Datum: front face of the rear bearing. "Ahead" is toward the wrist.
- Drives a robot's tool flange from a gear behind the elbow.
- Bearing 15 × 24 × 5, directly behind the datum.
- Gear: 15 mm bore, keyed, from 7 to 27 mm behind, with a 2 mm ring between it and the bearing. Nothing else holds it lengthwise.
- Wrist end: a hexagon socket 12 mm across flats, its mouth 934 mm ahead and 22 mm deep, on bearings of its own.
- A hollow shaft of 21 mm bore turns round it.
- Torque 11 Nm steady, 27 Nm peak; 1,300 rpm.
- The aluminium forearm and wrist together grow up to 0.4 mm more than steel.
- 1,000 a year.

A bar nearly a metre long, held only at its ends, must first not whirl. At 18 mm and 0.94 m between supports its first critical speed is about 2,450 rpm, well over 1,300. It sags 0.2 mm, and 1.5 mm is free all round inside the hollow shaft.

At the rear it steps down to 15 mm. The shoulder meets the bearing, a 5 mm key seat drives the gear, and a circlip groove behind the gear holds the stack.

The front end has six milled flats, 11.97 mm across. The hexagon carries the torque and still slides. The forearm's growth draws the socket up to 0.4 mm off it, which leaves 19.6 mm engaged; the 2 mm between its tip and the socket's floor are for cold and for tolerances. The flats grip under torque but slip as it eases, so growth puts little load on the bearings. Taken as a 12 mm round, it sees 80 MPa at 27 Nm.

I start from drawn 42CrMo4 bar, so that only the ends need turning. Such bar may come bowed by 1 mm a metre or more, and at 1,300 rpm a bow grows by 40%, enough to rub in the hollow shaft. So each bar is first straightened to 0.3 mm over its length, which with the sag takes 0.6 of the 1.5 mm.

CAD program (build123d, mm):

```python
"""Inner shaft. z runs along it toward the wrist; the datum, the rear bearing's front face, is at z = -131."""

import math
from types import SimpleNamespace as Sizes
from build123d import *

FOREARM_LENGTH = 1240
SEAT_CLEAR = 22  # how far the cut reaches above a milled flat, to clear the bar
LEAD_ANGLE = 30
SLIP = 0.03


def on(frames, places):
    """Each of the places in each of the frames."""
    frames, places = (v if isinstance(v, list) else [v] for v in (frames, places))
    return [frame * place for frame in frames for place in places]


def up(z):
    return Pos(0, 0, z)


def spin(angle):
    return Rot(0, 0, angle)


HERE = Pos()
TO_X = Rot(0, 90, 0)
INNER_BEARING = (15, 24, 5)
KEY_5 = (5, 5, 2.3, 16)
CIRCLIPS = {15: (14.3, 1, 3.6, 2.2, 1.7, 3.4, 3.3), 20: (19, 1.2, 4, 2.6, 2, 4, 3.6), 30: (28.6, 1.5, 5, 3.5, 2, 4, 4.2),
            50: (47, 2, 6.9, 5.1, 2.5, 5, 6.3)}  # DIN 471: groove, thickness, lug, back, plier hole, lug's width, gap
MODULE = 2
SPUR = 40
IDLER = 85
FLANGE_IDLER = -MODULE * (IDLER + SPUR) / 2
FLANGE_CROSS = 2 * FLANGE_IDLER
MITRE = Sizes(module=4, teeth=20, face=16, addendum=3.2, root=2.15, back=50, front=28)  # stub teeth, round root
MIDDLE_END = -136
INNER_END = -162
FLANGE_WHEEL_AT = -158


def outline(corners):
    """A face through the corners (x, y), or (x, y, radius) where one is rounded."""
    if sum(p[0] * q[1] - p[1] * q[0] for p, q in zip(corners, corners[1:] + corners[:1])) < 0:
        corners = corners[::-1]
    bends, edges = [], []
    for before, corner, after in zip(corners[-1:] + corners[:-1], corners, corners[1:] + corners[:1]):
        at, radius = Vector(*corner[:2]), sum(corner[2:])
        a, b = ((Vector(*p[:2]) - at).normalized() for p in (before, after))
        half = math.radians(a.get_angle(b)) / 2
        leg = radius / math.tan(half)
        bends.append([at + a * leg, at + (a + b).normalized() * (radius / math.sin(half) - radius), at + b * leg] if radius else [at])
    for bend, following in zip(bends, bends[1:] + bends[:1]):
        edges += [Edge.make_three_point_arc(*bend)] if len(bend) > 1 else []
        edges += [Edge.make_line(bend[-1], following[0])] if (bend[-1] - following[0]).length > 1e-6 else []
    return Face(Wire(edges))


def oblong(wide, high, radius=0, x=0, y=0):
    return [(x + i * wide / 2, y + j * high / 2, radius) for i, j in ((-1, -1), (1, -1), (1, 1), (-1, 1))]


def place(solid, at, mode):
    with Locations(*on(HERE, at)):
        add(solid, mode=mode)


def slab(corners, z0, z1, at=HERE, mode=Mode.ADD, draft=0, edge=0):
    """Extrudes an outline from z0 to z1; it narrows by the draft, and its far rim is rounded by edge."""
    with BuildPart() as feature:
        face = outline(corners).moved(up(z0))
        extrude(face if z1 > z0 else -face, abs(z1 - z0), taper=draft)
        if edge:
            fillet(feature.edges().group_by(Axis.Z)[-1 if z1 > z0 else 0], edge)
    place(feature.part, at, mode)


def chamfered(profile):
    """A turned profile of (diameter, z), or (diameter, z, chamfer), as plain points (radius, z)."""
    points, plain = [Vector(p[0] / 2, p[1]) for p in profile], []
    for k, (at, corner) in enumerate(zip(points, profile)):
        plain += [at + (points[(k + step) % len(points)] - at).normalized() * corner[2] for step in (-1, 1)] if corner[2:] else [at]
    return [(round(p.X, 4), round(p.Y, 4)) for p in plain]


def turned(profile, at=HERE, mode=Mode.ADD):
    spun(chamfered(profile), at, mode)


def spun(corners, at=HERE, mode=Mode.ADD):
    """Revolves an outline of (radius, z) about z."""
    with BuildPart() as feature:
        revolve(Plane.XZ * outline(corners), Axis.Z)
    place(feature.part, at, mode)


def rod(d, z0, z1, at=HERE, mode=Mode.ADD):
    with Locations(*on(at, up((z0 + z1) / 2))):
        Cylinder(d / 2, abs(z1 - z0), mode=mode)


def machined(seats):
    """Faces, pilots and bores: (place, [(size, depth), ...]); a size is a diameter, or (wide, high, corner radius). A third number is a bore's lead-in."""
    for at, steps in seats:
        for (size, depth, *lead), mouth in zip(steps, [0, *(step[1] for step in steps)]):
            if isinstance(size, tuple):
                slab(oblong(*size), -depth, SEAT_CLEAR, at, Mode.SUBTRACT)
            else:
                rod(size, -depth, SEAT_CLEAR, at, Mode.SUBTRACT)
            for long in lead:
                flare = 2 * math.tan(math.radians(LEAD_ANGLE))
                turned([(0, -mouth), (size + flare * long, -mouth), (size - flare, -mouth - long - 1), (0, -mouth - long - 1)], at, Mode.SUBTRACT)


def key_place(shaft, key, z):
    """The floor of a shaft's key seat."""
    return Pos(shaft / 2 + key[2] - 0.3 - key[1], 0, z) * TO_X


def key_seat(shaft, key, z):
    slab(oblong(key[3], key[0], key[0] / 2), 0, key[1], key_place(shaft, key, z), Mode.SUBTRACT)


def groove(shaft, z, way):
    """A circlip's groove beside the face at z, as points in rising z."""
    d, thick = CIRCLIPS[shaft][:2]
    z0, z1 = sorted((z, z + way * (thick + 0.1)))
    return [(shaft, z0), (d, z0), (d, z1), (shaft, z1)]


MITRE_KEY = (MITRE.front + MITRE.back) / 2
FLANGE_APEX = FOREARM_LENGTH + FLANGE_CROSS
INNER_DRIVE, MIDDLE_DRIVE, DRIVE_LONG = (12, 803), (27, 808), 22  # across the flats, and the socket's mouth
MIDDLE_TIP, INNER_SHAFT_TIP = (mouth + DRIVE_LONG - 2 for _, mouth in (MIDDLE_DRIVE, INNER_DRIVE))
INNER_SHAFT = [(0, INNER_END), (15, INNER_END, 0.5), *groove(15, FLANGE_WHEEL_AT, -1), (15, MIDDLE_END + INNER_BEARING[2]), (18, MIDDLE_END + INNER_BEARING[2]),
               (18, INNER_SHAFT_TIP - DRIVE_LONG - 2), (13.5, INNER_SHAFT_TIP - DRIVE_LONG - 2), (13.5, INNER_SHAFT_TIP, 1), (0, INNER_SHAFT_TIP)]
INNER_KEYS = [(15, KEY_5, FLANGE_WHEEL_AT + 10), (15, KEY_5, FLANGE_APEX + MITRE_KEY)]


def drive_flats(flats, mouth):
    return [([spin(30 + 60 * k) * Pos((flats - SLIP) / 2, 0, mouth + DRIVE_LONG / 2 + 1) * TO_X for k in range(6)], [((DRIVE_LONG + 6, 28, 5), 0)])]


profile = INNER_SHAFT
keys = INNER_KEYS[:1]
flats = drive_flats(*INNER_DRIVE)

with BuildPart() as shaft:
    turned(profile)
    for key in keys:
        key_seat(*key)
    machined(flats)

result = shaft.part
```
